The cap of a robot's column carries the rollers for a counterweight's chains, and it must come off for service. The column's wall is too thin for its screws. Design the piece that gives them thread; one goes at the front wall and one at the back.

- Column: inside 334 × 384 mm, with 16 mm corner radii; its top edge is flat.
- Cap: 12 mm thick, held by four M10 × 25 screws, 55 mm to each side of the centreline and 10 mm in from the front and back walls' inner faces.
- Load: the chains press the cap down with about 4 kN. The screws keep it in place against knocks and swinging.
- The counterweight is lowered in past these pieces. Its body passes 27 mm from the front and back walls, with 2 mm of play; its guides touch those walls from 90 mm to each side of the centreline.
- 120 a year.

Since the chains press the cap on to the column, these pieces need only hold it there. A sawn length of 20 mm square S235, welded inside the wall and level with the top edge, does that.

The M10 screws reach 13 mm below the cap, and the bar is tapped through its full 20 mm. The thread line 10 mm from the wall is the bar's own middle.

The counterweight sets the other limits. At 20 mm deep the bar leaves 7 mm to the weight's body, 5 with the play. At 160 mm long it ends 80 mm from the centreline, 10 short of the guides, and well clear of the corner radii.

The two threads, 110 mm apart, are cut after the bar is welded in, so that they match the cap's holes in spite of the weld's pull.

The part in build123d (millimetres):

```python
"""Cap bar, drawn from one end and its underside: the column's centreline is at x = 80, its top edge at z = 20."""

from typing import NamedTuple
from build123d import *

DOWN = (0, 0, -1)
STAND, HANG = (Align.CENTER, Align.CENTER, Align.MIN), (Align.CENTER, Align.CENTER, Align.MAX)
SIDES = (-1, 1)
PITCH = {4: 0.7, 6: 1, 8: 1.25, 10: 1.5, 12: 1.75, 16: 2}
DRILL_POINT = 0.3  # length of a 118 degree point, in diameters
RUN_OUT = 3  # pitches of core hole under a blind thread
LEAD_IN = 0.5


class Holes(NamedTuple):
    """Like holes: the points where the tool enters, and the way it goes."""

    at: list
    d: float
    depth: float
    way: tuple = DOWN
    seat: tuple = ()
    pitch: float = 0
    reamed: bool = False
    blind: bool = False

    @property
    def core(self):
        return round(self.d - self.pitch, 1)


def tapped(at, screw, depth, way=DOWN, blind=False, pitch=0):
    return Holes(at, screw, depth, way, pitch=pitch or PITCH[screw], blind=blind)


CAP_BAR = (160, 20, 20)
CAP_SCREW_X = 55
CAP_BAR_HOLES = [tapped([(CAP_BAR[0] / 2 + s * CAP_SCREW_X, 0, CAP_BAR[2]) for s in SIDES], 10, CAP_BAR[2])]


def drill(*rows):
    """Cuts rows of holes into the part that is being built."""
    for row in rows:
        mouths = [Plane(p, z_dir=-Vector(row.way)) for p in row.at]
        with Locations(*mouths):
            Cylinder(row.d / 2, row.depth, align=HANG, mode=Mode.SUBTRACT)
            if row.seat:
                Cylinder(row.seat[0] / 2, row.seat[1], align=HANG, mode=Mode.SUBTRACT)
            if row.reamed:
                Cone(row.d / 2, row.d / 2 + LEAD_IN, LEAD_IN, align=HANG, mode=Mode.SUBTRACT)
        if row.blind:
            core, depth = row.core, row.depth + RUN_OUT * row.pitch
            with Locations(*[m.offset(-depth) for m in mouths]):
                Cylinder(core / 2, depth, align=STAND, mode=Mode.SUBTRACT)
                Cone(0, core / 2, DRILL_POINT * core, align=HANG, mode=Mode.SUBTRACT)


def between(xs, ys, radius=0):
    """A rectangle from one corner to the other, in the sketch that is being drawn."""
    with Locations((sum(xs) / 2, sum(ys) / 2)):
        if radius:
            RectangleRounded(xs[1] - xs[0], ys[1] - ys[0], radius)
        else:
            Rectangle(xs[1] - xs[0], ys[1] - ys[0])


def bar(length, width, height, holes=(), wall=0, radius=0):
    """A sawn flat or tube along x, lying on z = 0."""
    with BuildPart() as piece:
        with BuildSketch(Plane.YZ):
            between((-width / 2, width / 2), (0, height), radius)
            if wall:
                with Locations((0, height / 2)):
                    RectangleRounded(width - 2 * wall, height - 2 * wall, radius - wall, mode=Mode.SUBTRACT)
        extrude(amount=length)
        drill(*holes)
    return piece.part


result = bar(*CAP_BAR, CAP_BAR_HOLES)
```
